- Supports the far end of a ball screw on a linear stage and stops the carriage at the end of its travel.
- Datum: the stage plate's surface (z = 0), under the screw's axis, at the face that looks toward the motor (x = 0).
- Screw: axis at z = 34. Its end carries a 696 bearing (6 x 15 x 5 mm) at x = 0 to 5. The other end is fixed, so this one must be free to move lengthwise as the screw warms.
- Stage plate: M4 threads at x = 5, y = ±16.
- Rubber buffer, 8 mm across and 3 thick, on the x = 0 face at z = 17. The carriage pushes on it with up to 300 N.
- Clean, dry, indoors.
- Quantity: 800 a year.

The bearing must be held sideways but not lengthwise. I bore the seat 15.02 mm for the 15 mm outer ring and run it right through the 10 mm block, so the ring can slide. A 16 mm lead-in starts it without tilting.

An upside-down T in milled aluminium does the rest. The pillar is 23 mm wide, which leaves 4 mm beside the bore and room for the M4 heads on an 8 mm foot. Profile and bore are cut from the same side in one clamping, so the bore's height above the base doesn't depend on a second set-up. But a cutter from that side leaves a radius in the two inner corners between pillar and foot, 1.5 mm from a 3 mm cutter. The M4 heads begin only 1 mm from the pillar, or 0.75 mm with the play in their 4.5 mm holes, and would ride on it. So I keep the corners sharp and have them cleared with an end mill from above, in the clamping that drills those holes. It has to reach 38 mm down beside the pillar.

When the carriage hits the buffer, 300 N act 9 mm above the foot. That is 2.7 N m on a section of 23 x 10 mm, or 7 MPa. The tilting moment about the rear edge is 300 x 17 = 5.1 N m, about 510 N on each screw, which an M4 holds easily.

The model, in build123d:

```python
"""End block."""

import math
from build123d import *

SCREW_H = 34
STAGE_T = 8
SLIDING_SEAT = 15.02
SEAT_MOUTH = 16
END_HOLES = [(5, -16), (5, 16)]
CUT = Mode.SUBTRACT
WAY = {"+x": (1, 0, 0), "-x": (-1, 0, 0), "+y": (0, 1, 0), "-y": (0, -1, 0), "+z": (0, 0, 1), "-z": (0, 0, -1)}
CLEAR = {3: 3.4, 4: 4.5}


def point(axis, level, u, v):
    """A point at that level on an axis; u and v are its other two coordinates, in the order x, y, z."""
    return {"x": (level, u, v), "y": (u, level, v), "z": (u, v, level)}[axis[-1]]


def across(axis, level):
    return {"x": Plane.YZ.offset(level), "y": Plane.XZ.offset(-level), "z": Plane.XY.offset(level)}[axis]


def facing(way, level, places):
    """Places on a face that looks that way, each with its z out of the face."""
    return [Plane(point(way, level, *p), x_dir=(0, 1, 0) if way[1] == "x" else (1, 0, 0), z_dir=WAY[way]).location for p in places]


def outline(corners, grow=0):
    """A sketch through corners (u, v) or (u, v, radius), grown or shrunk all round."""
    spots = [Vector(c[0], c[1]) for c in corners]
    turn = math.copysign(1, sum(a.cross(b).Z for a, b in zip(spots, spots[1:] + spots[:1])))
    rounded = []
    for k, corner in enumerate(corners):
        before, after = (spots[k] - spots[k - 1]).normalized(), (spots[(k + 1) % len(spots)] - spots[k]).normalized()
        out = Vector(before.Y + after.Y, -before.X - after.X) * (turn / (1 + before.dot(after)))
        radius = corner[2] if len(corner) > 2 else 0
        rounded.append((spots[k] + out * grow, radius and max(radius + grow * turn * math.copysign(1, before.cross(after).Z), 0.8)))
    rounded = rounded[::int(turn)]
    with BuildSketch() as sketch:
        Polygon(*[(p.X, p.Y) for p, _ in rounded], align=None)
        for spot, radius in rounded:
            if radius:
                fillet(sketch.vertices().sort_by_distance(spot)[0], radius)
    return sketch.sketch


def prism(axis, start, end, corners, mode=Mode.ADD, draft=0, grow=0):
    """Extrudes an outline from start to end along an axis; with draft it narrows toward the end."""
    face = (across(axis, start) * outline(corners, grow)).face()
    way = Vector(WAY["+" + axis]) * math.copysign(1, end - start)
    extrude(face if face.normal_at().dot(way) > 0 else -face, abs(end - start), dir=way, taper=draft, mode=mode)


def rounds(axis, start, end, places, d, mode=Mode.ADD, draft=0):
    """Bosses or plain holes from start to end along an axis; with draft they narrow toward the end."""
    length, low = abs(end - start), (Align.CENTER, Align.CENTER, Align.MIN)
    with Locations(*facing(("+" if end > start else "-") + axis, start, places)):
        if draft:
            Cone(d / 2, d / 2 - length * math.tan(math.radians(draft)), length, align=low, mode=mode)
        else:
            Cylinder(d / 2, length, align=low, mode=mode)


def revolved(profile):
    """A round solid about z from its half section (radius, z)."""
    with BuildPart(mode=Mode.PRIVATE) as solid:
        with Locations((0, 0, 0)):
            revolve((Plane.XZ * outline(profile)).face(), Axis.Z)
    return solid.part


def drilled(places, *steps, sink=0, tip=True):
    """Holes at places, each a row of (diameter, depth) from the mouth down, ending in the drill's point."""
    profile, depth = [(0, 0)], 0
    if sink:
        profile.append((sink / 2, 0))
        depth = (sink - steps[0][0]) / 2
    for d, deep in steps:
        profile += [(d / 2, -depth), (d / 2, -deep)]
        depth = deep
    tool = revolved(profile + [(0, -depth - 0.3 * steps[-1][0] * tip)])
    with Locations(*places):
        add(tool, mode=CUT)


def pedestal(length, foot, pillar, top=SCREW_H + 12):
    return [(-foot, length), (foot, length), (foot, length + STAGE_T), (pillar, length + STAGE_T), (pillar, top), (-pillar, top), (-pillar, length + STAGE_T), (-foot, length + STAGE_T)]


with BuildPart() as body:
    prism("x", 0, 10, pedestal(0, 21, 11.5))  # its inner corners are cleared from above, for the screws' heads
    drilled(facing("-x", 0, [(0, SCREW_H)]), (SLIDING_SEAT, 10), sink=SEAT_MOUTH, tip=False)
    rounds("z", 0, STAGE_T, END_HOLES, CLEAR[4], CUT)

result = body.part
```
